This part holds the reducer of a powered exoskeleton joint and ties it to the carrier plate.

All heights are from the plate's outer face.
- Plate: Ø80 bore, 3 deep; ten M3 threads on an 86 circle.
- Output bearing: outer ring Ø76, from -3 to 5, resting on the plate's step. A 0.2 shim, 71 × 76, lies on top and must be nipped by 0.03.
- Fixed gear ring: Ø70, from 13.3 to 20.8, with twelve M3 screws on a 62 circle from below.
- Input bearing: Ø16 × 5, from 26 to 31. A Ø10.5 spacer turns above it.
- Inside the part turn the output hub, Ø65 up to 7, the gears' flexible cup, about Ø51 up to 20.8, and the wave generator's hub, Ø20.9 up to 25.5.
- A pulley turns from 27 up. It is hollow to Ø27.2 as far as 33.
- Ribs on the plate stand 47 from the axis, and a cover 47.5. From 8 up, a cable rolls round the part at a radius of 38.
- Loads: 82 N m peak torque, and 89 N m tilting the output bearing.
- The gears run in grease, and the machine is worn, so mass counts.
- 400 a year.

Three seats must share one axis: output bearing, gear ring and input bearing. I let the bores shrink step by step from the open end: 76.02, 70 and 16.02 mm. A lathe then cuts them and the 79.97 mm spigot in one clamping. The bearing seats have 0.02 mm of play for retaining compound.

7075 allows thin walls, 2 mm round the output bearing (1.7 mm just above the flange) and 2.5 mm round the gear ring. The bearing's shoulder is at 5.17 mm, so ring and shim are nipped by 0.03 mm before the flange seats.

The flange is 93 mm across and 4 mm thick. At peak torque its ten screws share 82/(0.043 × 10) = 191 N each; tilting adds up to 4 × 89/(10 × 0.086) = 414 N of pull. Twelve M3 threads in the roof hold the gear ring. The top stays 0.7 mm under the pulley, and a 26 mm boss round the input bearing rises into its hollow.

CAD program (CadQuery, mm):

```python
"""Gear housing. z = 0 is the plate's inner face, 6 mm below the outer face from which the brief's heights run."""

import cadquery as cq

CLEAR = {3: 3.4, 4: 4.5, 5: 5.5, 6: 6.6, 8: 8.2}
LEAD = 0.4  # lead-in of seats and spigots
SLIP = 0.02  # play of the bearing rings that slide into their seats
CARRIER_T = 6
RING_OD = 76
RING_Z = (3, 11)
RING_SHIM, RING_NIP = 0.2, 0.03  # the shim on the bearing's outer ring, chosen at assembly: the screws nip the ring this much before the faces that carry the torque close
SEAL_OD = 71
WAVE_OD = 70
WAVE_HUB = 20.9
SPLINE_PCD = 62
SPLINE_N = 12
SPLINE_Z = (19.3, 26.8)
HOUSING_SPIGOT, HOUSING_FLANGE, HOUSING_BODY, HOUSING_BOSS = 80, 93, 75, 26  # gear housing
FLANGE_TOP, HOUSING_TOP, BOSS_TOP, HOUSING_PCD, HOUSING_N = 10, 32.3, 38.5, 86, 10
HUB_BORE = 53
INPUT_Z = 32
B688 = (8, 16, 5)

RING_SEAT = RING_Z[1] + RING_SHIM - RING_NIP  # the shoulder over the bearing's outer ring and its shim
GEAR_HOUSING = [(RING_OD + 2 * LEAD, RING_Z[0] + 0.2), (HOUSING_SPIGOT - 0.03 - 2 * LEAD, RING_Z[0] + 0.2), (HOUSING_SPIGOT - 0.03, RING_Z[0] + 0.2 + LEAD), (HOUSING_SPIGOT - 0.03, CARRIER_T),
                (HOUSING_FLANGE, CARRIER_T), (HOUSING_FLANGE, FLANGE_TOP), (HOUSING_SPIGOT - 0.5, FLANGE_TOP), (HOUSING_SPIGOT - 0.5, RING_Z[1] + 1), (HOUSING_BODY, RING_Z[1] + 3),
                (HOUSING_BODY, HOUSING_TOP - 1), (HOUSING_BODY - 2, HOUSING_TOP), (HOUSING_BOSS, HOUSING_TOP), (HOUSING_BOSS, BOSS_TOP),
                (13.5, BOSS_TOP), (13.5, INPUT_Z + B688[2]), (B688[1] + SLIP, INPUT_Z + B688[2]), (B688[1] + SLIP, INPUT_Z + LEAD), (B688[1] + 2 * LEAD, INPUT_Z), (WAVE_HUB + 2, INPUT_Z), (WAVE_HUB + 2, SPLINE_Z[1] + 2.5),
                (HUB_BORE, SPLINE_Z[1] + 2.5), (HUB_BORE, SPLINE_Z[1]), (WAVE_OD, SPLINE_Z[1]), (WAVE_OD, SPLINE_Z[0] + 1), (SEAL_OD, SPLINE_Z[0]), (SEAL_OD, RING_SEAT), (RING_OD + SLIP, RING_SEAT), (RING_OD + SLIP, RING_Z[0] + 0.2 + LEAD)]

housing_screws = (
    cq.Workplane("XY", origin=(0, 0, CARRIER_T))
    .polarArray(HOUSING_PCD / 2, 18, 360, HOUSING_N)
    .circle(CLEAR[3] / 2)
    .extrude(FLANGE_TOP - CARRIER_T)
)
spline_screws = (
    cq.Workplane("XY", origin=(0, 0, SPLINE_Z[1]))
    .polarArray(SPLINE_PCD / 2, 0, 360, SPLINE_N)
    .circle(3 / 2)
    .extrude(HOUSING_TOP - SPLINE_Z[1])
)

housing = (
    cq.Workplane("XZ")
    .polyline([(d / 2, z) for d, z in GEAR_HOUSING])
    .close()
    .revolve(360, (0, 0, 0), (0, 1, 0))
    .cut(housing_screws)
    .cut(spline_screws)
)

result = housing
```
